- Spans one end of an air-cylinder barrel and holds the table's end stops; 4,000 a year.
- Datum: barrel centreline and mounting face; positions are (across, height) in mm.
- Barrel: flat top at 29.5 to ±9.5, slopes to 24 at ±28, then flat shoulders to ±34.5. A dust band lies in the flat top and must stay free.
- Stop bolt M5 at (−28.5, 33.5) and absorber M10 × 1 at (28.5, 33.5), along the barrel. Both screw in and out; the absorber must not shake loose. It carries a lock nut, 13 across flats, which bears on the bridge's face toward the end cover, just above that cover.
- Clamping jaws hang below at both sides on M4 cap screws, ±43 across and ±4.75 along; their tops lie just under height 24 and reach out to ±49.
- Thrust on a stop: 343 N, outward; the barrel's end cover stands behind.
- Room: 46 high, 110 wide.

The piece is a short bar with an arched underside, so I saw it from 6061 flat bar and mill it. It is 98 mm wide, to cover the jaws, and 21 mm long. Its top at 40 mm leaves 1.5 mm over the M10 thread.

It rests on the barrel's two shoulders and keeps 0.5 mm above slopes and top, so clamping does not pinch the band. Its flat end butts on the cover, which takes the 343 N directly.

On the absorber's side a 0.4 mm slit runs from the thread to the outer end. The two jaw screws there cross it and draw it shut, which closes the thread by 0.1 mm on the absorber. An M10 × 1 thread in 6H/6g has 0.03 to 0.29 mm of play, so the same screws clamp the bridge and take up play, but do not surely lock the absorber. Its lock nut, tightened against the bridge's face toward the cover, does that. The price is that nut and jaw screws must both be slackened to set it. Counterbores 4.2 mm deep sink the M4 heads below the top.

The model, in CadQuery:

```python
"""Adjuster bridge."""

from math import atan2, degrees, radians, tan
import cadquery as cq

lead_in = 0.3
edge_r = 0.5
ridge_x, ridge_z = 9.5, 29.5
shoulder_x, shoulder_z = 28, 24
roof_angle = degrees(atan2(ridge_z - shoulder_z, shoulder_x - ridge_x))
flute_depth = 0.6
stop_x, stop_z = 28.5, 33.5
bridge_w, bridge_len, bridge_z, bridge_gap = 98, 21, 40, 0.5
bridge_flutes = (10.8, 19.8)
pinch_slit = 0.4
jaw_screw_x, jaw_screw_y, jaw_hole_d, jaw_cbore_d, jaw_cbore = 43, 4.75, 4.5, 8, 4.2


def both_sides(half):
    """A symmetric outline from its right half, listed from the bottom up."""
    return [*half, *((-x, z) for x, z in reversed(half))]


bridge_knee = shoulder_x + bridge_gap / tan(radians(roof_angle))
bridge_outline = both_sides([(ridge_x, ridge_z + bridge_gap), (bridge_knee, shoulder_z), (bridge_w / 2, shoulder_z), (bridge_w / 2, bridge_z)])

front = cq.Workplane("XZ", origin=(0, -bridge_len / 2, 0))
top = cq.Workplane("XY", origin=(0, 0, bridge_z))

bridge = (
    cq.Workplane("XZ")
    .polyline(bridge_outline)
    .close()
    .extrude(bridge_len / 2, both=True)
    .edges("|Y and (<X or >X)")
    .fillet(edge_r)
    .faces("<Y or >Y")
    .edges()
    .chamfer(lead_in)
)
bridge = (
    bridge.copyWorkplane(top)
    .rarray(sum(bridge_flutes), 1, 2, 1)
    .rect(bridge_flutes[1] - bridge_flutes[0], bridge_len)
    .cutBlind(-flute_depth)
)
bridge = bridge.copyWorkplane(front).pushPoints([(stop_x, stop_z)]).hole(10)
bridge = bridge.copyWorkplane(front).pushPoints([(-stop_x, stop_z)]).cskHole(5, 5 + 2 * lead_in, 90)

# Pinch clamp: the jaw screws draw the slit shut at its outer end, which closes the thread 0.1 on the absorber and strains the wall over it 0.3%
bridge = bridge.cut(
    cq.Workplane("XY", origin=(bridge_w / 2, 0, stop_z)).box(bridge_w - 2 * stop_x, bridge_len, pinch_slit)
)
bridge = (
    bridge.copyWorkplane(top)
    .rarray(2 * jaw_screw_x, 2 * jaw_screw_y, 2, 2)
    .cboreHole(jaw_hole_d, jaw_cbore_d, jaw_cbore)
)

result = bridge
```
